- Left leg of a fixed bridge; leads cables to the beam.
- Datum: the beam's mid-height and its front rail seat.
- The beam's end meets the right face. M5 threads: 44 mm above and below, 5 mm back; 47 mm above and below, 64.5 mm back.
- The foot joint centres 375 mm down: M8 bolts 36 mm above and below that, 58 mm back and 28 mm forward; 5 mm dowels at the same heights, 10 mm back. The cables come out of the base through a 22 mm hole at the joint's centre height, 46 mm back.
- Right face too: M4 screws for a buffer (level, 34.5 mm forward) and belt tension (12 mm up, 16 mm back); two M3 sensor screws (13.5 mm up, 5.5 mm down, 23.5 mm forward).
- Grease nipple to reach: 22 mm down, 20 mm forward.
- Front cover screws: 47 mm forward, 16 mm above and below.
- Pendant hook: outside.
- A cap closes the top end, 52 mm up and level with the beam's top.
- Braking pushes sideways with 20 N; sway under 0.05 mm. 200 a year.

A hollow profile gives stiffness and a cable duct in one piece. The section is 30 × 120 mm with 4 mm walls and a 6 mm front wall, which holds the cover's M5 threads. Two ribs divide it and carry the cap's screws; the rear chamber, 41 mm deep, takes the cables. With the side walls alone, 2 × 4 × 120 × 13² = 162,000 mm⁴, 20 N at 339 mm above the upper bolts sways it 0.023 mm.

Bolting through a hollow box would crush it. The outer wall therefore has 13.5 mm holes for steel sleeves, and the M8 bolts clamp only the inner wall. Screws to the beam also bear on that wall, through 8.8 mm holes outside. One such hole goes right through for the grease gun. The one 47 mm up is centred 5 mm from the top end, where a round hole would leave a web of only 0.6 mm that drilling is likely to tear. In the outer wall it is therefore an 8.8 mm wide slot, routed in from the end under the cap.

The upper dowel hole is round and the lower one a slot. Cables pass through 22 mm holes at foot and beam, and a 46 × 32 mm window between them lets fingers guide them. The piece is sawn to 482 mm, routed, drilled and anodised.

The model, in build123d:

```python
"""Left upright. X points right from the middle of its thickness, Y up from the beam's mid-height, Z forward from the rail seat."""

import math
from build123d import *

def grid(first, second):
    return [(a, b) for a in first for b in second]


def pair(half, middle=0):
    return (middle - half, middle + half)


CLEAR = {3: 3.4, 4: 4.5, 5: 5.5, 6: 6.6, 8: 9}
DOWEL_SLIP = 5.03
DOWEL_SLOT = 7  # takes up the scatter in the distance of two dowels
EDGE_BREAK = 0.3  # on cut edges of pieces that are too long to tumble
CABLE_HOLE = 22
WEB = 10
COVER_W = 47
IDLER_PLATE = (40, 60, 12)
SWITCH_V = -8
SWITCH_W = 23.5
SWITCH_HOLES = pair(9.5)
X_HOME = -1
BUFFER_W = 34.5
NIPPLE_W = 20
ACCESS_HOLE = 8.8
BEAM_Z = 1107
BEAM_V = 52
BELT_V, RAIL_V = 12, -22  # heights of the belt and the guide rail
BEAM_SCREWS = grid(pair(44), [-WEB / 2]) + grid(pair(47), [-64.5])
UPRIGHT_T, UPRIGHT_BACK, UPRIGHT_WALL, UPRIGHT_FRONT_WALL, UPRIGHT_Z = 30, -73, 4, 6, 677
UPRIGHT_RIBS = (-26, 6)
UPRIGHT_BOSS = 8
CABLE_W = -46
SLEEVE = (13, 8.5, UPRIGHT_T - UPRIGHT_WALL)  # keeps a bolt from crushing the upright
X_COVER_SCREW_V = pair(16)
HOOK_AT, DRAW_WINDOW = (14, 16), ((-314, -268), (-66, -34), 6)  # on the left upright: the pendant's hook, and the window for drawing in cables
PAD_Z = 732
PAD_BOLTS, PAD_DOWELS = grid(pair(36), (-58, 28)), grid(pair(36), [-10])
UPRIGHT_DOWELS = [(PAD_Z - BEAM_Z + v, w) for v, w in PAD_DOWELS]
WORLD = Location()
FACING = {"+Z": (0, 0, 0), "-Z": (180, 0, 0), "+X": (0, 90, 0), "-X": (0, -90, 0), "+Y": (-90, 0, 0), "-Y": (90, 0, 0)}
CUT = Mode.SUBTRACT


def point(axis, spot, level):
    """The point at `level` along an axis; `spot` gives the other two coordinates in the order x, y, z."""
    a, b = spot
    return {"X": (level, a, b), "Y": (a, level, b), "Z": (a, b, level)}[axis[-1]]


def on(frame, way, spots, level):
    return [frame * Location(point(way, spot, level), FACING[way]) for spot in spots]


def shifted(spots, *offsets):
    return [(a + da, b + db) for da, db in offsets for a, b in spots]


def bosses(axis, spots, d, start, end, mode=Mode.ADD):
    with Locations(*on(WORLD, "+" + axis, spots, (start + end) / 2)):
        Cylinder(d / 2, abs(end - start), mode=mode)


def holes(axis, spots, d, start, end):
    bosses(axis, spots, d, start, end, CUT)


def outline(corners):
    """A sketch through corners (a, b), or (a, b, radius) where they are rounded."""
    with BuildSketch(mode=Mode.PRIVATE) as sketch:
        Polygon(*[corner[:2] for corner in corners], align=None)
        for a, b, radius in sorted((c for c in corners if len(c) == 3), key=lambda c: c[2]):
            fillet(sketch.vertices().sort_by_distance((a, b, 0))[0], radius)
    return sketch.sketch


def oblong(first, second, radius):
    return outline([(first[i], second[j], radius) for i, j in ((0, 0), (1, 0), (1, 1), (0, 1))])


def extruded(axis, sketch, start, end, mode=Mode.ADD):
    plane = {"X": Plane.YZ, "Y": Plane.XZ, "Z": Plane.XY}[axis]
    extrude(Pos(point(axis, (0, 0), start)) * (plane * sketch), end - start, dir=point(axis, (0, 0), 1), mode=mode)


def symmetric(half):
    return half + [(-a, b) for a, b in reversed(half)]


def switch_spots(home, belt_v):
    return grid([belt_v - home * SWITCH_V + v for v in SWITCH_HOLES], [SWITCH_W])


def tension_spot(belt_v):
    return [(belt_v, -WEB - IDLER_PLATE[2] / 2)]


def dowel_slot(at):
    with BuildSketch(mode=Mode.PRIVATE) as sketch:
        with Locations(at):
            SlotOverall(DOWEL_SLOT, DOWEL_SLIP)
    return sketch.sketch


def dowel_seats(spots, start, end):
    """The upper dowel's round hole sets the height; the lower one's slot points at it and sets only the lean."""
    lower, upper = spots
    holes("X", [upper], DOWEL_SLIP, start, end)
    extruded("X", dowel_slot(lower), start, end, CUT)


def end_slot(at):
    """An access hole that is open to the top end."""
    v, w = at
    with BuildSketch(mode=Mode.PRIVATE) as sketch:
        with Locations((BEAM_V, w)):
            SlotCenterToCenter(2 * (BEAM_V - v), ACCESS_HOLE)
    return sketch.sketch


def upright_section():
    """The outside of the extrusion and its three voids; each rib swells into a screw boss."""
    inner, boss, swell = UPRIGHT_T / 2 - UPRIGHT_WALL, UPRIGHT_BOSS / 2, (UPRIGHT_BOSS - UPRIGHT_WALL) / 2
    under = lambda rib: [(inner, rib - UPRIGHT_WALL / 2), (boss + swell, rib - UPRIGHT_WALL / 2), (boss, rib - boss)]
    over = lambda rib: [(boss, rib + boss), (boss + swell, rib + UPRIGHT_WALL / 2), (inner, rib + UPRIGHT_WALL / 2)]
    rear, front = UPRIGHT_RIBS
    halves = [(inner, UPRIGHT_BACK + UPRIGHT_WALL), *under(rear)], over(rear) + under(front), [*over(front), (inner, COVER_W - UPRIGHT_FRONT_WALL)]
    return symmetric([(UPRIGHT_T / 2, UPRIGHT_BACK), (UPRIGHT_T / 2, COVER_W)]), [symmetric(half) for half in halves]


def upright(column, inward, small_screws):
    """`inward` is the side toward the beam. Its screws go in through wider holes in the outer wall."""
    outside, voids = upright_section()
    pad = (PAD_Z - BEAM_Z, 0)
    extruded("Y", outline(outside), UPRIGHT_Z - BEAM_Z, BEAM_V)
    for void in voids:
        extruded("Y", outline(void), UPRIGHT_Z - BEAM_Z, BEAM_V, CUT)
    holes("X", shifted(PAD_BOLTS, pad), CLEAR[8], 0, inward * UPRIGHT_T)
    holes("X", shifted(PAD_BOLTS, pad), SLEEVE[0] + 0.5, 0, -inward * UPRIGHT_T)
    dowel_seats(UPRIGHT_DOWELS, 0, inward * UPRIGHT_T)
    holes("X", BEAM_SCREWS, CLEAR[5], 0, inward * UPRIGHT_T)
    holes("X", small_screws, CLEAR[4], 0, inward * UPRIGHT_T)
    *ways, top = small_screws + BEAM_SCREWS
    holes("X", ways, ACCESS_HOLE, 0, -inward * UPRIGHT_T)
    extruded("X", end_slot(top), -inward * UPRIGHT_T, 0, CUT)  # a round hole would leave a web of only 0.6 at the end
    holes("X", [(RAIL_V, NIPPLE_W)], ACCESS_HOLE, -UPRIGHT_T, UPRIGHT_T)  # the grease gun reaches the nipple through here
    holes("Z", grid([0], X_COVER_SCREW_V), 5, COVER_W, COVER_W - UPRIGHT_FRONT_WALL)
    holes("Y", grid([0], UPRIGHT_RIBS), 3, BEAM_V, BEAM_V - 10)
    foot = column.faces().filter_by(Axis.Y).sort_by(Axis.Y)[0]
    outer_wall = column.faces().filter_by(Axis.X).sort_by(Axis.X, reverse=inward < 0)[0]
    mouths = [edge for edge in outer_wall.edges().filter_by(GeomType.CIRCLE) if math.isclose(2 * edge.radius, ACCESS_HOLE)]
    chamfer([*foot.outer_wire().edges(), *mouths], EDGE_BREAK)  # the cap covers the top end


with BuildPart() as p:
    upright(p, 1, [(0, BUFFER_W)] + tension_spot(BELT_V))
    holes("X", switch_spots(X_HOME, BELT_V), 3, 0, UPRIGHT_T)
    holes("X", [HOOK_AT], 4, 0, -UPRIGHT_T)
    extruded("X", oblong(*DRAW_WINDOW), 0, UPRIGHT_T, CUT)
    holes("X", grid((0, PAD_Z - BEAM_Z), [CABLE_W]), CABLE_HOLE, 0, UPRIGHT_T)
    window = p.faces().sort_by(Axis.X)[-1].inner_wires().sort_by(SortBy.LENGTH)[-1]
    chamfer(window.edges(), EDGE_BREAK)

result = p.part
```
